A wire bundle, Ø7.6 in its braid, comes out of the hollow centre of a robot joint and passes through a hole in a circuit board. I want a guide there, so that the bundle never rubs on the board. Measure from the front face of the aluminium torque sensor, outward positive. The sensor has a Ø23 bore, 16 mm deep from that face, and behind it the passage is Ø22. The board lies from 1.5 to 3.1 mm with a Ø26 hole and turns with the sensor. After the guide, the bundle bends toward a tie 36 mm off the axis and 29 mm out. It twists by up to a turn each way. The guide carries no other load. It must stay put for the arm's life at 0 to 45 °C. Each arm has two, so 1,000 a year.

The guide has to pass the board without touching it and hold without screws, for there is no room for any. I turn it from 6061 and press it into the sensor. Both are aluminium, so temperature doesn't loosen the fit.

The nose is Ø23.04 and 7 mm long, 0.04 mm over the bore. A Ø25 collar stops it on the sensor's face and leaves 0.5 mm to the board's hole all round. The collar stands 8.5 mm out, 5.4 mm past the board, so the bundle begins its bend clear of the board's edge. A Ø21 bore leaves 1 mm of wall in the nose and plenty of room for a Ø7.6 bundle to twist. The bundle leans on the outer mouth as it bends away, so that edge has a 0.8 mm chamfer inside.

The part in FreeCAD (millimetres):

```python
"""Cable bush 32."""

import math
import FreeCAD as App
import Part
from FreeCAD import Vector

PRESS = 0.02  # a side, on a pressed seat
BUSH_WALL = 1
BUSH_NOSE = 7
BUSH_LIP = 1
BUSH_OUT = 8.5

tube_bore_r = 11
bush_r = tube_bore_r + 0.5


def chamfered(points):
    """A closed outline in which each corner (r, z, c) is broken by c."""
    out = []
    for before, point, after in zip(points[-1:] + points[:-1], points, points[1:] + points[:1]):
        if len(point) == 2:
            out.append(point)
            continue
        for other in (before, after):
            share = point[2] / math.dist(point[:2], other[:2])
            out.append((point[0] + (other[0] - point[0]) * share, point[1] + (other[1] - point[1]) * share))
    return out


def section(points):
    outline = [Vector(r, 0, z) for r, z in chamfered(points)]
    return Part.Face(Part.makePolygon(outline + outline[:1]))


def cable_bush_profile(out):
    bore, seat, collar_r = bush_r - BUSH_WALL, bush_r + PRESS, bush_r + BUSH_LIP
    return [(bore, -BUSH_NOSE, 0.4), (seat, -BUSH_NOSE, 0.3), (seat, 0), (collar_r, 0), (collar_r, out, 0.3), (bore, out, 0.8)]


result = section(cable_bush_profile(BUSH_OUT)).revolve(Vector(0, 0, 0), Vector(0, 0, 1), 360)
Part.show(result)
```
